In a robot arm's joint a hollow shaft carries the motor's magnets and turns a reducer's input hub at up to 3,000 rpm with 3.1 N m. From the hub's end face, plus away from the reducer, it fits over the hub's 42 mm outside from -5.4 to 0, where two M3 dog-point screws enter at -2.4, a quarter turn apart; it carries a magnet ring of 51 mm bore from 0.5 to 24.5, a 30 x 42 x 7 bearing from 31 to 38, and a brake disc and encoder ring of 28 mm bore from there to 53.5, where a sensor follows 0.5 mm on. Inside it holds the outer ring of a 20 x 27 x 4 bearing from 18.5 to 22.5, which steadies a slowly turning tube 24 mm thick before it and 20 after; windings leave 63 mm of room outside, and 30 are made a year.

The shaft starts and stops with every arm movement, so I want it light, yet its wall under the 30 mm bearing is only 3.5 mm. 7075-T6 gives both. It is turned from bar, stepping down from 54 mm at the socket to 28 at the tail, so each part slides on from the rear.

The magnets' seat is 50.95 mm, which leaves a glue line, and a shoulder at 0.5 mm sets their place. The tail has the same allowance for the brake disc. The bearing seat is 30.012 mm and the inner one 26.988, both light press fits, so those bearings need extra internal clearance.

Inside, the bore is 27.4 mm up to the small bearing, 1.7 mm clear of the tube all round, and 23 mm beyond it. The step between is the bearing's stop.

The socket wall is 6 mm, enough for the M3 threads. Two dog points of 2 mm at 21 mm radius carry 74 N each: 24 MPa in shear.

The model, in CadQuery:

```python
"""Large rotor shaft. The hub's end face lies at z = 47.5, and z points away from the reducer."""

import cadquery as cq

BOND = 0.05
seat, body_l = 14, 27.5  # strain wave unit, size 25
input_d, input_l = 42, 33.5
stack, rotor_bore, stack_z = 23, 51, 48.5  # frameless motor 85 x 23
back_z = 85.5
bearing, socket_d, shaft_bore = (30, 42, 7), 54, 23
tail_d, tube_bearing, tube_bearing_z = 28, (20, 27, 4), 66
posts = (16, 8, 5)
RING_GAP = 0.5
BEARING_PRESS = 0.012  # on the diameter, on both seats of a bearing with C3 clearance
ROTOR_OVER = 0.5


def broken(profile, edge):
    """A turned section, (r, z) anticlockwise, with a chamfer on each square outside corner."""
    out = []
    for a, b, c in zip(profile[-1:] + profile, profile, profile[1:] + profile[:1]):
        corner = cq.Vector(*b)
        before, after = corner - cq.Vector(*a), cq.Vector(*c) - corner
        size = min(edge, 0.3 * before.Length, 0.3 * after.Length)
        if before.normalized().cross(after.normalized()).z > 0.99 and size >= 0.2:
            size = round(size, 1)
            out += [(corner - before.normalized() * size).toTuple()[:2], (corner + after.normalized() * size).toTuple()[:2]]
        else:
            out.append(b)
    return out


reader_z = back_z + posts[0]
bearing_z = back_z - bearing[2]
set_screw_z = seat + input_l - 2.4

front, floor = seat + body_l + 0.6, seat + input_l
shoulder, back = stack_z - ROTOR_OVER, stack_z + stack + ROTOR_OVER
rim, journal, tail = (rotor_bore - BOND) / 2, (bearing[0] + BEARING_PRESS) / 2, (tail_d - BOND) / 2
_, race, width = tube_bearing
end, stop = reader_z - RING_GAP, tube_bearing_z + width
tight, free, lip = (race - BEARING_PRESS) / 2, race / 2 + 0.2, race / 2 - 1

rotor_section = broken([
    (input_d / 2 + 0.02, front), (socket_d / 2, front), (socket_d / 2, shoulder), (rim, shoulder),
    (rim, back), (journal + 1.2, back), (journal + 1.2, bearing_z), (journal, bearing_z),
    (journal, back_z), (tail, back_z), (tail, end), (shaft_bore / 2, end),
    (shaft_bore / 2, stop + 0.6), (lip, stop + 0.6), (lip, stop), (tight, stop),
    (tight, tube_bearing_z), (free, tube_bearing_z - 1), (free, floor), (input_d / 2 + 0.02, floor),
], 0.3)

shaft = cq.Workplane("XZ").polyline(rotor_section).close().revolve(360, (0, 0, 0), (0, 1, 0))

set_screw = (
    cq.Workplane("YZ", origin=(socket_d / 2, 0, set_screw_z))
    .circle(3 / 2)
    .extrude(-((socket_d - input_d) / 2 + 0.5))
)
for angle in (0, 90):
    shaft = shaft.cut(set_screw.rotate((0, 0, 0), (0, 0, 1), angle))

result = shaft
```
